Your part sits between a 30 cm³ petrol engine and the four rubber mounts that carry it on an aircraft's firewall.

Take the crankshaft's axis as the datum, x to the right and y up. The mounts are 18 mm across, with M5 studs on a 68 mm square, and touch the front face. The engine stands behind on four 12 mm spacers with M5 bolts, 46 mm from the axis, at top, bottom, left and right. The silencer's flat tab lies on the rear face and takes an M5 bolt at (-60, -24).

Carburettor, throttle rod, hose and leads pass through the middle and need 64 mm. Five M4 socket screws in the firewall must be reached from behind with a straight key, at (-16, 42), (-54, 14), (54, -12), (16, -45) and (-16, -45).

Engine, silencer and propeller weigh 1.3 kg and see 8 g along the shaft; peak torque is 2.9 N m. It gets hot and oily there. Yearly number: 40.

Mounts and engine bolts lie almost on one circle, at 48 and 46 mm, so a flat ring joins them. It is 116 mm outside and 76 inside: just enough to back the 18 mm mounts fully, with room to spare for carburettor and leads.

A launch pulls with 102 N, about 26 N at each engine bolt, midway between two mounts 68 mm apart. Across the bolt hole, 5 mm plate then bends at about 7 MPa. I cut it by laser from 6061-T6, which needs no tooling and doesn't mind heat or oil.

A 16 mm wide ear reaches out to the silencer's bolt. The silencer then moves with the engine on the rubber, and its header isn't strained.

For the key there are 8 mm ways. Three firewall screws lie well within the ring and get round holes. The other two lie near its rim, where a round hole would break out, so they get open notches.

The model, in OpenSCAD:

```openscad
// Mount ring. An ear stays the silencer; holes and notches let a key through to the firewall's screws

$fn = 192;

FIREWALL_SCREWS = [[-16, 42], [-54, 14], [54, -12], [16, -45], [-16, -45]];
KEY_WAY_D = 8;
M5_CLEAR = 5.5;
ENGINE_LUG_R = 46;
ISOLATOR_SQUARE = 68;
RING_PLATE = 5;
RING_D = 116;
RING_BORE = 76;
STAY_AT = [-60, -24];
STAY_WIDTH = 14;

function heading(angle) = [cos(angle), sin(angle)];

function corners(width, length) =
    [for (u = [1, -1], v = [1, -1]) [u * width / 2, v * length / 2]];

ISOLATORS = corners(ISOLATOR_SQUARE, ISOLATOR_SQUARE);
ENGINE_LUGS = [for (angle = [0, 90, 180, 270]) heading(angle) * ENGINE_LUG_R];

module slot(start, end, width) {
    hull()
        for (at = [start, end])
            translate(at) circle(d = width);
}

module ring() {
    linear_extrude(RING_PLATE)
        difference() {
            union() {
                circle(d = RING_D);
                slot([0, 0], STAY_AT, STAY_WIDTH + 2);
            }
            circle(d = RING_BORE);
            for (at = concat(ISOLATORS, ENGINE_LUGS, [STAY_AT]))
                translate(at) circle(d = M5_CLEAR);
            for (screw = FIREWALL_SCREWS)
                if (norm(screw) + KEY_WAY_D > RING_D / 2)
                    slot(screw, screw * 1.2, KEY_WAY_D);
                else
                    translate(screw) circle(d = KEY_WAY_D);
        }
}

ring();
```
